A robot's gripper keeps each jaw parallel with a pair of equal links; this is the one that guides but isn't driven. Its fixed pivot is a 7.95 mm pin through two plates whose inner faces are 68 mm apart. The jaw's pivot is 105 mm away, in a fork with a 24.4 mm gap, where the jaw turns on an 8 mm dowel of 40 mm length. The link swings from -37° to 21° and carries up to 6 kN along its length. Between 28.7 and 33.5 mm from the middle plane, the driven link's edge comes within 11.5 mm of the fixed pivot's axis. It works outdoors, and twenty are made each year.

Jaws stay parallel only if both links have the same length, so the two eyes, 105 mm apart, are reamed in one set-up.

The bar is 24 mm wide, which leaves 0.2 mm each side in the jaw's fork. At the jaw's eye, 18 mm across with an 8 mm hole, the metal beside the hole bears 6,000 / (10 × 24) = 25 MPa. The dowel is pressed in there, and the jaw turns on its ends.

At the fixed pivot a boss of 66.9 mm fills the space between the plates, so the link can move sideways by only about 0.5 mm each way and needs no loose spacers. Its diameter of 18 mm passes the driven link with at least 2.5 mm.

It is milled from both sides in 7075-T6.

CAD program (build123d, mm):

```python
"""Outer link."""

from math import acos, atan2, cos, degrees, dist, radians, sin
from build123d import *

PLATE_5 = 4.76
LEAD_IN = 0.5
DOWEL_FIT = 0.03
JAW_LINK = 105
LINK_IN = 28.7
LINK_BAR = 24


def polar(r, angle, about=(0, 0)):
    return about[0] + r * cos(radians(angle)), about[1] + r * sin(radians(angle))


def heading(a, b):
    return degrees(atan2(b[1] - a[1], b[0] - a[0]))


def tangents(eyes):
    """For circles (x, y, r) listed anticlockwise: the outward direction of the straight from each to the next."""
    return [heading(a, b) - degrees(acos((a[2] - b[2]) / dist(a[:2], b[:2]))) for a, b in zip(eyes, eyes[1:] + eyes[:1])]


ORIGIN = [(0, 0)]


def section(*corners):
    """Half section of a turned piece; a corner is (diameter, z) or (diameter, z, chamfer)."""
    points, plain = [], [Vector(c[0] / 2, c[1]) for c in corners]
    for k, (corner, p) in enumerate(zip(corners, plain)):
        ends = (plain[k - 1], plain[(k + 1) % len(plain)])
        points += [p + (end - p).normalized() * corner[2] for end in ends] if len(corner) > 2 else [p]
    return Face(Wire.make_polygon([(p.X, 0, p.Y) for p in points]))


def wrap(*eyes):
    """The outline drawn tight round circles (x, y, r), listed anticlockwise."""
    out, edges = tangents(eyes), []
    for k, eye in enumerate(eyes):
        after, turn = eyes[(k + 1) % len(eyes)], (out[k] - out[k - 1]) % 360
        if eye[2]:
            edges.append(Edge.make_three_point_arc(*(polar(eye[2], out[k - 1] + turn * f, eye) for f in (0, 0.5, 1))))
        edges.append(Edge.make_line(polar(eye[2], out[k], eye), polar(after[2], out[k], after)))
    return Face(Wire(edges))


def entry(spot, level, way):
    """Where a drill enters. way: "-Z", "+Y", ...; spot: the other two coordinates in the order x, y, z."""
    k = "XYZ".index(way[1])
    return Plane((*spot[:k], level, *spot[k:]), x_dir=(0, 1, 0) if k == 0 else (1, 0, 0), z_dir=[(i == k) * (-1 if way[0] == "+" else 1) for i in range(3)]).location


def slab(sketch, start, end, axis="Z", mode=Mode.ADD):
    """Extrudes a sketch between two levels of an axis; the sketch's x and y are the other two axes in order."""
    plane, way = {"X": (Plane.YZ, (1, 0, 0)), "Y": (Plane.XZ, (0, 1, 0)), "Z": (Plane.XY, (0, 0, 1))}[axis]
    extrude(sketch.moved(Pos(Vector(way) * start) * plane.location), amount=end - start, dir=way, mode=mode)


def stepped(spots, level, way, *steps, mode=Mode.SUBTRACT):
    """Holes, or with Mode.ADD bosses, of one profile: steps are (diameter, depth)."""
    tool = Solid.revolve(section((0, -steps[0][1]), *((d, -z) for d, z in steps), (0, -steps[-1][1])), 360, Axis.Z)
    add([tool.moved(entry(spot, level, way)) for spot in spots], mode=mode)


def boss(spots, level, way, d, height):
    stepped(spots, level, way, (d, 0), (d, height), mode=Mode.ADD)


def seat(spots, level, way, d, depth):
    """A bore that fits, with its lead-in."""
    stepped(spots, level, way, (d + 2 * LEAD_IN, 0), (d, LEAD_IN), (d, depth))


def through(spots, start, end, d):
    """A bore along z that fits, with a lead-in at both ends."""
    stepped(spots, end, "-Z", (d + 2 * LEAD_IN, 0), (d, LEAD_IN), (d, end - start - LEAD_IN), (d + 2 * LEAD_IN, end - start))


half = LINK_IN + PLATE_5
with BuildPart() as link:
    slab(wrap((0, 0, 10), (JAW_LINK, 0, 9)), -LINK_BAR / 2, LINK_BAR / 2)
    boss(ORIGIN, half, "-Z", 18, 2 * half)
    seat(ORIGIN, half, "-Z", 8, 2 * half)
    through([(JAW_LINK, 0)], -LINK_BAR / 2, LINK_BAR / 2, 8 - DOWEL_FIT)

result = link.part
```
